Two ring magnets tell a motor drive its speed and rotor position. They need a common carrier on the shaft's tail, fixed in angle to the shaft key. Datum: the shaft shoulder; distances run rearward.

- Shaft: 15.98 mm, ending at 29 mm; key 5 mm wide, 2 mm above the shaft. A disc, 22 mm across, clamps the carrier from the rear.
- Speed ring: 43 x 33 mm, 10 mm wide, from 3 to 13 mm, poles on its rim, inside a stator bore of 44 mm.
- Position ring: 43 x 33 mm, 5 mm wide, from 25 to 30 mm, poles on its rear face; a sensor board begins at 31 mm.
- Each ring's bore has a flat 15.5 mm from the axis, to lie over the key. Both rings are bonded.
- Nothing beyond 22 mm radius.
- 2,000 rpm, about 100 °C, dry. 3,000 a year.

Steel is needed here for more than strength: it carries the flux inside the speed ring and closes it behind the position ring. Free-cutting bar is turned, reamed, broached for the key and milled with two flats.

The hub is 30 mm long, 1 mm more than the shaft's tail, so the end disc clamps it against the shoulder. Its seats are 32.94 mm across, which leaves 0.03 mm a side for adhesive. Between them a 39 mm collar runs from 13 to 25 mm: the speed ring stops on its front face, the position ring on its rear.

A flat on each seat, 15.47 mm from the axis, sits over the keyway. The flats fix both rings' angle to the key without measuring, as long as neither ring is put on back to front. The keyway reaches 10.3 mm from the axis, so 5.2 mm of steel remains under the flats.

The part in CadQuery (millimetres):

```python
"""Feedback hub."""

import cadquery as cq

SHEET_T = 0.5
TAIL_KEY = (5, 5, 16, 3)
TAIL_D = 16
TAIL_Y = 291
TACHO_SHEETS = 20
TACHO_Y = 294
TACHO_L = TACHO_SHEETS * SHEET_T
MAGNET_RING_BORE_D = 33
MAGNET_FLAT = 15.5
POSITION_RING_W = 5
GLUE_GAP = 0.06
FEEDBACK_HUB_L = 30
FEEDBACK_COLLAR_D = 39


def hub_keyway(key, diameter):
    """Width, and distance of its floor from the axis, after DIN 6885."""
    return key[0] + 0.02, diameter / 2 + key[1] - key[3] + 0.3


COLLAR_FROM, COLLAR_TO = TACHO_Y + TACHO_L - TAIL_Y, FEEDBACK_HUB_L - POSITION_RING_W
MAGNET_SEAT_R, HUB_FLAT = (MAGNET_RING_BORE_D - GLUE_GAP) / 2, MAGNET_FLAT - GLUE_GAP / 2
HUB_OUTSIDE = [(MAGNET_SEAT_R - 0.5, 0), (MAGNET_SEAT_R, 0.5), (MAGNET_SEAT_R, COLLAR_FROM), (FEEDBACK_COLLAR_D / 2, COLLAR_FROM), (FEEDBACK_COLLAR_D / 2, COLLAR_TO),
               (MAGNET_SEAT_R, COLLAR_TO), (MAGNET_SEAT_R, FEEDBACK_HUB_L - 0.5), (MAGNET_SEAT_R - 0.5, FEEDBACK_HUB_L)]

bore, (width, reach) = TAIL_D / 2, hub_keyway(TAIL_KEY, TAIL_D)
keyway = cq.Workplane("XY").box(reach, width, FEEDBACK_HUB_L, centered=(False, True, False))
flats = (  # a flat on each seat, over the keyway
    cq.Workplane("XY")
    .pushPoints([(HUB_FLAT, 0, 0), (HUB_FLAT, 0, COLLAR_TO)])
    .box(MAGNET_SEAT_R, 2 * MAGNET_SEAT_R, COLLAR_FROM, centered=(False, True, False))
)
hub = (
    cq.Workplane("XZ")
    .polyline([*HUB_OUTSIDE, (bore + 0.3, FEEDBACK_HUB_L), (bore, FEEDBACK_HUB_L - 0.3), (bore, 0.5), (bore + 0.5, 0)])
    .close()
    .revolve(360, (0, 0, 0), (0, 1, 0))
    .cut(keyway)
    .cut(flats)
)

result = hub
```
